This bushing lets a 16 mm ball-lock bolt clamp through a 28 mm hole or slot in a 25 mm plate. Depths are measured from the plate face it is pushed in from.

- Hole or slot: 28 +0.2 mm, edges broken by 1 mm. Fitted and removed by hand.
- Bolt collar: 22.5 mm across, bears at 13 mm depth. Behind the collar, a 24 mm handwheel must pass.
- Bolts from the far side pull with their balls on a 90 degree cone, 16 to 20 mm across, wide end at 13 mm depth.
- Pull: 10 kN towards the far face, without bending, in hole or slot.
- A 16.00 mm bolt sits within 0.15 mm of the centre of a 28.00 mm hole.
- Room: 6 mm outside the plate, 40 mm across; nothing may reach the far face.
- Indoors, grit and spatter, occasional oil.
- 3,000 a year, at low cost.

The pull has to get from a seat inside the hole to the plate's outer face, so the piece is a sleeve with a 36 x 5 mm flange. Over a slot the flange still overlaps 4 mm a side, less the edge breaks.

A 24.5 mm recess, 18 mm deep from the flange face, puts the seat at 13 mm depth and clears the handwheel. It leaves a 1.73 mm wall: 10,000 N / 143 mm² = 70 MPa in tension. Bending over a slot raises this to an estimated 485 MPa, to be tested. That calls for 42CrMo4 bar bought quenched and tempered, with a yield of about 750 MPa.

Body (27.96 mm) and bore (16.06 mm) are turned in one chucking, so they run true. The 24 mm body stops 1 mm short of the far face. A 2 mm chamfer at the seat takes the balls, and 1 mm chamfers lead in at the small end. Black oxide holds oil and barely changes the fits.

The model, in build123d:

```python
"""Bushing. Stands on its flange, small end up."""

from build123d import *

HEIGHT = 29
FLANGE_D = 36
FLANGE_T = 5
TABLE_HOLE_D = 28  # welding table system 28: hole 28 +0.2 in a 25 mm plate
BODY_PLAY = 0.04  # slides in by hand
BODY_D = TABLE_HOLE_D - BODY_PLAY
BODY_L = HEIGHT - FLANGE_T  # ends 1 mm inside the plate, so the plates clamp on each other
BOLT_D = 16  # welding table system 16: hole 16 +0.2 for the clamping bolt
BORE_PLAY = 0.06  # middle of the bore's band
BORE_D = BOLT_D + BORE_PLAY
RECESS_D = 24.5  # clears a bolt's collar and handwheel up to 24 across, or its locking balls
RECESS_L = 18  # seat 12 from the plate's far face, like a system 16 plate
BALL_CHAMFER = 2  # as under a system 16 hole: the balls of a bolt put in at the small end pull on it
SEAT_R = 0.4  # corner of the flat seat
LEAD_IN = 1  # chamfers at the small end
RIM_CHAMFER = 0.5
MOUTH_CHAMFER = 0.5  # at the mouth of the recess
SHOULDER_R = 0.4  # clears the rounded mouth of the table hole

with BuildPart() as bushing:
    # Flange
    with BuildSketch():
        Circle(FLANGE_D / 2)
    extrude(amount=FLANGE_T)
    chamfer(bushing.edges().filter_by(GeomType.CIRCLE), RIM_CHAMFER)

    # Body
    with BuildSketch(Plane.XY.offset(FLANGE_T)):
        Circle(BODY_D / 2)
    extrude(amount=BODY_L)
    shoulder = bushing.faces().filter_by(Plane.XY).sort_by(Axis.Z)[1]
    fillet(shoulder.inner_wires().edges(), SHOULDER_R)

    # Bore for the bolt
    Hole(BORE_D / 2)

    # Recess, open to the flange face, with a flat seat for the bolt's collar
    with BuildSketch():
        Circle(RECESS_D / 2)
    extrude(amount=RECESS_L, mode=Mode.SUBTRACT)
    seat = bushing.faces().filter_by(Plane.XY).sort_by(Axis.Z)[-2]
    fillet(seat.outer_wire().edges(), SEAT_R)
    seat = bushing.faces().filter_by(Plane.XY).sort_by(Axis.Z)[-2]
    chamfer(seat.inner_wires().edges(), BALL_CHAMFER)
    flange_face = bushing.faces().sort_by(Axis.Z)[0]
    chamfer(flange_face.inner_wires().edges(), MOUTH_CHAMFER)

    # Lead-ins for the table hole and the bolt
    small_end = bushing.faces().sort_by(Axis.Z)[-1]
    chamfer(small_end.edges(), LEAD_IN)

result = bushing.part
```
